- Sits inside a plastic pressure hull, under the nut of the tether connector. It spreads the nut's load and keeps the connector from turning.
- Datum: the hull's axis; the connector's axis crosses it at right angles.
- Hull: bore radius 73.5 mm, with a 19 mm hole for the connector.
- Connector shank: M16 x 1.5, two flats 14 mm apart that face along the hull. It ends 44.5 mm from the hull's axis.
- On the shank below this part: a disc spring 31.5 mm across, nuts and washers, 19.5 mm in all. The spring's rim presses with 1.9 kN.
- Tightening torque: about 6 N m.
- Dry air, up to about 55 °C; the hull is PVC and creeps.
- 60 a year.

A round bore gives a flat washer only two lines to rest on, and PVC would creep under them. So the back is milled to the bore's own 73.5 mm radius. At 34 mm along the hull and 40 mm across, less the 19 mm hole, it bears on about 1,080 mm², and 1.9 kN becomes 1.8 MPa.

The same curve is the key: a cylinder's back cannot turn about the connector's axis inside the bore. The hole passes that hold on to the shank, with flats 14.1 mm apart in a 16.4 mm round. Its corners have a 2.6 mm radius, which a 5 mm cutter can follow.

The inner face is flat, and wider than the 31.5 mm spring both ways. The piece is 7 mm thick in the middle and 4.2 mm at its sides. The shank leaves room for 9.5 mm. In 6061 it is stiff, quick to mill and safe in dry air.

CAD program (OpenSCAD, mm):

```openscad
// Key washer.

$fn = 96;

BARREL_D = 175;
BARREL_WALL = 14;
HULL_R = BARREL_D / 2;
BORE_R = HULL_R - BARREL_WALL;
SHANK_D = 16;
SHANK_FLATS = 14;
KEY_WASHER = [34, 40, 7];

// Across the hull: a flat face for the nut, and a back of the bore's radius.
module key_washer_sketch() {
    intersection() {
        circle(BORE_R, $fn = 360);
        translate([-KEY_WASHER[1] / 2, BORE_R - KEY_WASHER[2]])
            square([KEY_WASHER[1], BORE_R]);
    }
}

module key_hole_sketch() {
    offset(r = 2.6) offset(delta = -2.6)
        intersection() {
            circle(SHANK_D / 2 + 0.2);
            square([SHANK_FLATS + 0.1, 2 * SHANK_D], center = true);
        }
}

difference() {
    rotate([90, 0, 90])
        linear_extrude(KEY_WASHER[0], center = true)
            key_washer_sketch();
    linear_extrude(HULL_R)
        key_hole_sketch();
}
```
